- Finger grip for pushing a light magnetic panel off a steel beam, and for drawing it back.
- Stands on a flat 1.2 mm steel sheet. Two M4 × 10 screws come from behind, through 4.5 mm holes 30 mm apart.
- Datum: the line through the two holes, on the sheet's front. The beam's edge can come within 11 mm above this line.
- Stands out at most 40 mm, with room for a finger behind the grip.
- Bears 60 N in any direction; must not turn on the sheet.
- Indoors, up to 60 °C; black, handled bare.
- 8,000 a year.

A round rod bent into a U gives a smooth grip and two feet, and two screws keep it from turning. I use 8 mm C10C wire, soft enough to bend to a 9 mm centreline radius and to tap. It reaches only 4 mm above the hole line, well clear of the beam.

The U is 33 mm high, with 25 mm under the bar and 22 mm between the legs for a finger.

Each foot has a blind M4 thread 11 mm deep in a 14 mm hole. The screw engages 8.8 mm of it, and the hole ends 6 mm before the bend begins. The tapped foot is the weakest section: 60 N across the bar gives 60 × 29 / 2 = 870 Nmm a leg, and 870 / 47 = 19 MPa, far below yield.

The rod is bent, then drilled and tapped in a jig, and powder coated with the threads plugged.

The model, in CadQuery:

```python
"""Handle."""

import cadquery as cq

ROD_D, LEG_PITCH, HANDLE_H, HANDLE_R = 8, 30, 33, 9
LEG_THREAD, LEG_DRILL = 11, 14
M4 = 4
M4_CORE = 3.3

x, top = LEG_PITCH / 2, HANDLE_H - ROD_D / 2
path = (
    cq.Workplane("XZ")
    .moveTo(-x, 0)
    .lineTo(-x, top - HANDLE_R)
    .tangentArcPoint((-x + HANDLE_R, top), relative=False)
    .lineTo(x - HANDLE_R, top)
    .tangentArcPoint((x, top - HANDLE_R), relative=False)
    .lineTo(x, 0)
    .wire()
)
handle = cq.Workplane("XY").moveTo(-x, 0).circle(ROD_D / 2).sweep(path)

# Blind M4 threads
legs = cq.Workplane("XY").rarray(LEG_PITCH, 1, 2, 1)
handle = handle.cut(legs.circle(M4_CORE / 2).extrude(LEG_DRILL))
legs = cq.Workplane("XY").rarray(LEG_PITCH, 1, 2, 1)
handle = handle.cut(legs.circle(M4 / 2).extrude(LEG_THREAD))

result = handle
```
